A toy patrol vehicle needs a tubular-looking cage in its own colour over a faceted body, and children will lift the 450 g toy by it. In mm (x forward from the wheelbase's middle, y from the centre plane, z from the ground) the body's corners are (83.7, ±15.8, 60.7), (80, ±14.8, 68.9), (18.5, ±25.2, 79.6), (-47.4, ±26.2, 64.6), (-71.4, ±20.3, 45.8), (-72.8, ±23.6, 39.6), (58.5, ±36.1, 50.2) and (-55, ±36.1, 36.9); the faces round its front lamps also run through (63.2, ±29.4, 64.7), (60.1, ±32.7, 60.2) and (27, ±23.8, 78.1). Its roof, sunk 0.6 below the plane of its corners, has a recess 1.3 deep to be filled, and two cups, 6.1 wide, with floors at x 12, z 72 and x -36, z 57.8, for 2.6 screws from below. The cage also carries a lamp lens facing forward at x 23, 11.2 wide at its top at z 87, and two roof vents at y ±13, each with two 2.6 pegs, at x -21 and -31. Volume is 100,000 a year.

Separate tubes would need joints at every corner, so the cage is one ABS moulding, coloured right through so that scrapes don't show another colour.

The tubes run along the body's corners: 4.8 mm at the sill, 4.5 mm for the roof rails, and 3.9 to 4.2 mm for braces, cross tubes and pillars. Their inner side is cut to the body's shape with a 0.2 mm gap. They look round from outside, yet the mould's core can leave downward. Side slides form what lies outside the rails.

A 1.5 mm panel fills the roof recess and ties the rails together. It carries the lamp's housing, which has 1.4 mm walls and is open in front for the lens, and four 2.8 mm holes for the vents' pegs. Two bosses, 5.4 mm at the tip, reach into the body's cups and take the screws, so no fastener shows from above.

The model, in CadQuery:

```python
"""Roll cage."""

from math import cos, hypot, radians, sin, tan
import cadquery as cq
from cadquery import Vector

SIDES = (1, -1)
DRAFT = 0.6
SLOPE = tan(radians(DRAFT))
PILOT = 2.1
BOSS = 5.6
NOSE_LOW, NOSE_HIGH = Vector(83.7, 15.8, 60.7), Vector(80, 14.8, 68.9)
PEAK, ROOF_END = Vector(18.5, 25.2, 79.6), Vector(-47.4, 26.2, 64.6)
TAIL_HIGH, TAIL_LOW = Vector(-71.4, 20.3, 45.8), Vector(-72.8, 23.6, 39.6)
SILL_FRONT, SILL_REAR = Vector(58.5, 36.1, 50.2), Vector(-55, 36.1, 36.9)
LAMP_TOP, LAMP_SIDE, CREASE_END = Vector(63.2, 29.4, 64.7), Vector(60.1, 32.7, 60.2), Vector(27, 23.8, 78.1)
PILLAR = [(18.8, 78.8), (20.6, 71.9), (46.8, 61.9), (47.5, 48.9)]  # x, z on the side
BRACES = [[(29, 68.6), (9.6, 44.5)], [(-44.4, 62), (-21, 40.9)]]
SILL_R, RAIL_R, PILLAR_R, BRACE_R, CROSS_R = 2.4, 2.25, 2.1, 1.95, 2.0
CAGE_GAP = 0.2
ROOF_SINK, ROOF_PANEL = 0.6, 1.5
CAGE_SCREWS, CAGE_BOSS_TOPS = [(12, 72), (-36, 57.8)], (84, 66.3)  # x and z of the seats, z of the bosses' tops
FAIRING_FRONT, FAIRING_TOP, FAIRING_FOOT, FAIRING_LEAN = 23, [(22.6, 87.3), (8.6, 84.1)], (0.8, 74.9), 14
FAIRING_HALF = 5.6
VENT_Y = 13
VENT_FROM = 35.8
VENT_PEGS = (5, 15)


def across(p):
    return Vector(p.x, -p.y, p.z)


def turned(points):
    """The solid of an (r, z) profile about Z."""
    return cq.Workplane("XZ").polyline(points).close().revolve(360, (0, 0, 0), (0, 1, 0))


def peg(d, z0, z1, draft=DRAFT):
    """A drafted round, d across at z0 and narrowing toward z1."""
    return turned([(0, z0), (d / 2, z0), (d / 2 - abs(z1 - z0) * tan(radians(draft)), z1), (0, z1)])


def pilot_hole(z0, z1, d=PILOT):
    """A cored hole for a tapping screw, with its lead-in at z0."""
    way = 1 if z1 > z0 else -1
    return turned([(0, z0), (d / 2 + 0.3, z0), (d / 2, z0 + 0.4 * way), (d / 2 - abs(z1 - z0) * SLOPE, z1), (0, z1)])


def rounded(before, corner, after, bend):
    """The start, middle and end of the arc that rounds a corner."""
    u, v = (before - corner).normalized(), (after - corner).normalized()
    half = u.getAngle(v) / 2
    reach = bend / tan(half)
    return corner + u * reach, corner + (u + v).normalized() * (bend / sin(half) - bend), corner + v * reach


def tube(points, r, bend, close=False):
    corners = list(zip([points[-1], *points[:-1]], points, [*points[1:], points[0]]))
    arcs = [rounded(*corner, bend) for corner in (corners if close else corners[1:-1])]
    at = arcs[-1][2] if close else points[0]
    edges = []
    for start, middle, end in arcs:
        edges += [cq.Edge.makeLine(at, start), cq.Edge.makeThreePointArc(start, middle, end)]
        at = end
    if not close:
        edges.append(cq.Edge.makeLine(at, points[-1]))
    section = cq.Plane(edges[0].startPoint(), normal=edges[0].tangentAt(0))
    return cq.Workplane(section).circle(r).sweep(cq.Wire.assembleEdges(edges), transition="transformed")


def prism(corners, along):
    face = cq.Face.makeFromWires(cq.Wire.makePolygon(corners, close=True))
    return cq.Workplane(obj=cq.Solid.extrudeLinear(face, along))


def facet(a, b, c=None):
    """The plane through three corners, or through two and across the toy; it faces outward."""
    normal = (b - a).cross(Vector(0, 1, 0) if c is None else c - a).normalized()
    return cq.Plane(a, normal=normal if normal.dot(a - Vector(0, 0, 45)) > 0 else -normal)


def wall_plane(point, turn, draft):
    """An upright face that looks along the angle turn in plan and leans out by the draft."""
    t, d = radians(turn), radians(draft)
    return cq.Plane(point, normal=(cos(t) * cos(d), sin(t) * cos(d), -sin(d)))


def trimmed(solid, planes, inset):
    """What lies behind the planes and their mirror images, by the inset."""
    for plane in planes:
        sides = [plane]
        if abs(plane.zDir.y) > 0.01:
            sides.append(cq.Plane(across(plane.origin), normal=across(plane.zDir)))
        for side in sides:
            solid = solid.cut(cq.Workplane(side).workplane(offset=-inset).rect(600, 600).extrude(300))
    return solid


SIDE_FACE, SCREEN_FACE = facet(PEAK, SILL_FRONT, SILL_REAR), facet(NOSE_HIGH, PEAK)
ROOF_NORMAL = facet(PEAK, ROOF_END).zDir
ROOF = cq.Plane(
    Vector(PEAK.x, 0, PEAK.z) - ROOF_NORMAL * ROOF_SINK,
    xDir=Vector(ROOF_END.x - PEAK.x, 0, ROOF_END.z - PEAK.z),
    normal=ROOF_NORMAL,
)
ROOF_LENGTH = hypot(PEAK.x - ROOF_END.x, PEAK.z - ROOF_END.z)
PANEL_TOP = 0.4  # above the shell's roof
BODY_FACES = [facet(NOSE_LOW, NOSE_HIGH), SCREEN_FACE, facet(ROOF_END, TAIL_HIGH), facet(TAIL_HIGH, TAIL_LOW), SIDE_FACE,
              facet(ROOF_END, SILL_REAR, TAIL_LOW), facet(NOSE_LOW, LAMP_TOP, SILL_FRONT), facet(NOSE_HIGH, PEAK, LAMP_TOP),
              facet(LAMP_TOP, LAMP_SIDE, CREASE_END)]


def on_side(x, z, side=1):
    o, n = SIDE_FACE.origin, SIDE_FACE.zDir
    return Vector(x, side * (o.y - (n.x * (x - o.x) + n.z * (z - o.z)) / n.y), z)


def body_form(inset=0.0):
    """The faceted wedge, running on below the sill."""
    block = cq.Workplane(origin=(-105, -60, 25)).box(220, 120, 70, centered=False)
    return trimmed(block, [*BODY_FACES, ROOF], inset)


def roof_panel(z0, z1):
    """The panel between rails and cross tubes, with upright edges."""
    edge = [(0.9, PEAK.y - 1.3), (ROOF_LENGTH - 1.8, ROOF_END.y - 1.3)]
    corners = [ROOF.toWorldCoords((u, w, z0)) for u, w in [*edge, *((u, -w) for u, w in edge[::-1])]]
    return prism(corners, Vector(0, 0, (z1 - z0) / ROOF.zDir.z))


def fairing_form(inset=0.0, front=FAIRING_FRONT):
    """The housing behind the beacon."""
    nose, back = (Vector(x, 0, z) for x, z in FAIRING_TOP)
    foot = Vector(FAIRING_FOOT[0], 0, FAIRING_FOOT[1])
    flank = wall_plane(nose + Vector(0, FAIRING_HALF, 0), 90, -FAIRING_LEAN)
    tail = cq.Plane(back, normal=(foot.z - back.z, 0, back.x - foot.x))
    block = cq.Workplane(origin=(-15, -15, 70)).box(50, 30, 24, centered=False)
    form = trimmed(block, [facet(nose, back), tail, flank], inset)
    return trimmed(form, [lens_joint(front - FAIRING_FRONT)], 0)


def lens_joint(ahead=0.0):
    return wall_plane(Vector(FAIRING_FRONT + ahead, 0, PEAK.z), 0, -3)


def cage_tubes():
    sill = [NOSE_LOW, SILL_FRONT, SILL_REAR, TAIL_LOW]
    rail = [NOSE_LOW + Vector(-0.4, -0.4, 0), NOSE_HIGH, PEAK, ROOF_END, TAIL_HIGH]
    tubes = tube([*sill, *map(across, sill[::-1])], SILL_R, 4, close=True)
    tubes = tubes.union(tube([*rail, *map(across, rail[::-1])], RAIL_R, 3))
    for side in SIDES:
        tubes = tubes.union(tube([on_side(x, z, side) for x, z in PILLAR], PILLAR_R, 2.8))
        front, rear = [[on_side(x, z, side) for x, z in brace] for brace in BRACES]
        tubes = tubes.union(tube(front, BRACE_R, 0))
        tubes = tubes.union(tube([Vector(ROOF_END.x + 0.6, side * ROOF_END.y, ROOF_END.z - 0.4), *rear], BRACE_R, 4))
        for a, b in zip(sill, [*sill[1:-1], TAIL_LOW + (SILL_REAR - TAIL_LOW) * 0.1]):  # the sill's top runs out into the body
            a, b = (Vector(p.x, side * p.y, p.z) for p in (a, b))
            rise = (a - b).cross(Vector(0, 1, 0)).normalized() * (SILL_R - 0.02)
            tubes = tubes.union(prism([a, b, b + rise, a + rise], Vector(0, -2.1 * side, 0) + rise * 0.32))
    for end in (PEAK + Vector(0.2, -0.2, -0.4), ROOF_END + Vector(0.8, -0.2, -0.4)):
        tubes = tubes.union(tube([end, across(end)], CROSS_R, 0))
    return tubes


cage = (
    cage_tubes()
    .union(fairing_form())
    .cut(body_form(-CAGE_GAP))
    .union(roof_panel(PANEL_TOP - ROOF_PANEL, PANEL_TOP))
    .cut(fairing_form(1.4, FAIRING_FRONT + 2))
)
for (x, seat), top in zip(CAGE_SCREWS, CAGE_BOSS_TOPS):  # screw bosses
    boss = trimmed(peg(BOSS - 0.2, seat, top + 2, -DRAFT), [cq.Plane((0, 0, top), normal=ROOF.zDir)], 0)
    cage = cage.union(boss.translate((x, 0, 0))).cut(pilot_hole(seat, top - 1.2).translate((x, 0, 0)))
for side in SIDES:
    for u in VENT_PEGS:
        place = ROOF.toWorldCoords((VENT_FROM + u, side * VENT_Y, PANEL_TOP))
        cage = cage.cut(cq.Workplane().cylinder(6, 1.4).translate(place))

result = cage
```
